A robot's soft foam hand needs a firm root inside it, which joins it to the wrist.

- Datum: the hand's wrist face, on its centre line.
- Foam section: 54 × 52 mm at the face; 74 × 40 mm at 40 mm deep, centred 2 mm toward the back of the hand; 80 × 30 mm at 68 mm deep, centred 4 mm toward the back.
- Wrist bracket: flat, with a spigot 19.7 mm across and 2 mm high. Four M3 screws on a 30 mm circle stand 5 mm out of it.
- Load: 3 kg carried 55 mm beyond the face; up to 5 N m from the wrist's servos.
- Hands are changed when worn, so the joint must open and close many times.
- 1,000 a year.

Foam cannot hold a thread, so the core takes the screws and spreads their load over a long bond.

A flange 38 mm across and 7 mm thick meets the bracket. It has four M3 threads right through, and the screws use 5 mm of them. Behind it a sleeve runs 45 mm into the palm, tapering from 25.8 to 24 mm. The taper eases it into its glued pocket. At the sleeve's end about 5 mm of foam is left on the thinner side, so I stop there.

The sleeve offers π × 24.9 × 38 = 2,970 mm² of bond. A 3 kg load hanging straight off it asks only 0.01 MPa; the servos' 5 N m across it is to be tested.

A 20 mm bore centres the core on the spigot and runs right through, which leaves walls of 2 to 2.9 mm and saves weight. The piece is turned from 6061-T6 bar and tapped on the mill.

The model, in OpenSCAD:

```openscad
// Hand core. The cone that the soft hand is bonded to; its face has the pilot of 20 and the threads on 30.

$fn = 96;

HAND_CORE = [[19, 0], [18.8, 7], [12.9, 7], [12, 45]];  // radius and depth
LEAD_IN = 0.4;
SERVO_ANGLES = [45, 135, 225, 315];
HAND_SCREW_R = 15;
HAND_PILOT = 20;
eps = 0.01;

// A hole from z0 to z1 at each angle on a circle of radius r.
module drilled(r, angles, d, z0, z1) {
    for (a = angles)
        rotate([0, 0, a])
            translate([r, 0, z0 - eps])
                cylinder(d = d, h = z1 - z0 + 2 * eps);
}

difference() {
    rotate_extrude()
        polygon(concat(
            [[HAND_PILOT / 2, LEAD_IN], [HAND_PILOT / 2 + LEAD_IN, 0]],
            HAND_CORE,
            [[HAND_PILOT / 2, HAND_CORE[3][1]]]
        ));
    drilled(HAND_SCREW_R, SERVO_ANGLES, 3, 0, HAND_CORE[1][1]);
}
```
